A suitcase's wire handle would cut into the hand, so it needs a grip. Sizes are in mm, x from the handle's middle, heights from its pivot axis.

- Core: 6 mm brass-plated wire. Legs at x = ±62, crossbar at height 46, joined by bends of 20 radius on the centre line. Each leg is straight from height 10 up.
- The pivot brackets' tops are at height 4.8.
- The opening for the hand must be at least 95 long, and 30 high above the brackets.
- Locks begin at x = ±73. The handle folds down between them, and the grip then rests on the cloth-covered wall, which it mustn't scratch.
- Load: 300 N through the palm. The grip may not turn or creep on the wire.
- Sweat, rain and sun; 20,000 a year.

Rubber is kind to the palm and to the cloth it falls against. Pressed and vulcanised round the plated wire, it bonds, so it can't turn or creep.

I make it 16 mm across. Over a 90 mm palm, 300 N then presses 300 / (16 x 90) = 0.21 MPa; the bare 6 mm wire would press 0.56. A thicker grip would soon use up the room: at 16 mm the opening is 108 mm long and 33 mm high, and the outside, at x = ±70, clears each lock by 3 mm.

The rubber follows the crossbar and both bends, and ends at height 18 on the straight legs. The mould can therefore close on straight wire, 8 mm clear of the lower bend. The end edges are rounded to 2 mm.

The whole handle lies in one plane, so the mould parts there and needs no slides.

The part in CadQuery (millimetres):

```python
"""Handle grip."""

import cadquery as cq

CORE_D = 6
ARCH_R = 20
HANDLE_W = 124
HANDLE_H = 46
GRIP_D = 16
GRIP_FROM = 18

path = (
    cq.Workplane("XY")
    .moveTo(HANDLE_W / 2, GRIP_FROM)
    .lineTo(HANDLE_W / 2, HANDLE_H - ARCH_R)
    .tangentArcPoint((-ARCH_R, ARCH_R), relative=True)
    .lineTo(-HANDLE_W / 2 + ARCH_R, HANDLE_H)
    .tangentArcPoint((-ARCH_R, -ARCH_R), relative=True)
    .lineTo(-HANDLE_W / 2, GRIP_FROM)
)

grip = (
    cq.Workplane("XZ", origin=(HANDLE_W / 2, GRIP_FROM, 0))
    .circle(GRIP_D / 2)
    .circle(CORE_D / 2)
    .sweep(path)
    .faces("<Y")
    .edges(cq.selectors.RadiusNthSelector(-1))
    .fillet(2)
)

result = grip
```
